Soldered pins under a servo's circuit board end 0.8 mm above the bare aluminium floor of its cover, and this part must keep the two apart electrically, at 8.4 V, through vibration and hard landings. The floor is flat and round-ended, 20.5 mm between end centres with 7.4 mm radii; a heat pad 4 x 11 mm with 1 mm corners, its middle 1 mm along from the floor's centre, must touch the metal directly and needs to be located there. The yearly quantity is 1,500.

Polyester film 0.2 mm thick insulates far beyond 8.4 V and still leaves 0.6 mm under the pins. It is self-adhesive, so it can't shift or lift in use, and a steel-rule die cuts the whole outline in one stroke.

The ends have 7.2 mm radii, 0.2 mm inside the floor's edge all round, so the film lies flat and does not climb the wall.

A window of 4.2 x 11.2 mm lets the heat pad through to the aluminium, since film under the pad would hold back heat. Its 0.1 mm of play a side also makes the window the pad's locator during assembly.

The part in build123d (millimetres):

```python
"""Insulating sheet."""

from build123d import *

CASE_L = 40.5
CASE_W = 20
OUTPUT_X = -CASE_L / 2 + CASE_W / 2
CUSHION_X = 1
CUSHION_L = 4
CUSHION_W = 11
CUSHION_R = 1
SHEET_T, SHEET_R, WINDOW_PLAY = 0.2, 7.2, 0.1


def oval(radius):
    """A round-ended outline with ends of that radius, centred on the floor's centre."""
    with BuildSketch() as outline:
        SlotCenterToCenter(-2 * OUTPUT_X, 2 * radius)
    return outline.sketch


outline = oval(SHEET_R)
with BuildPart() as sheet:
    extrude(outline, amount=SHEET_T)
    with BuildSketch():
        with Locations((CUSHION_X, 0)):
            RectangleRounded(CUSHION_L + 2 * WINDOW_PLAY, CUSHION_W + 2 * WINDOW_PLAY, CUSHION_R)
    extrude(amount=SHEET_T, mode=Mode.SUBTRACT)

result = sheet.part
```
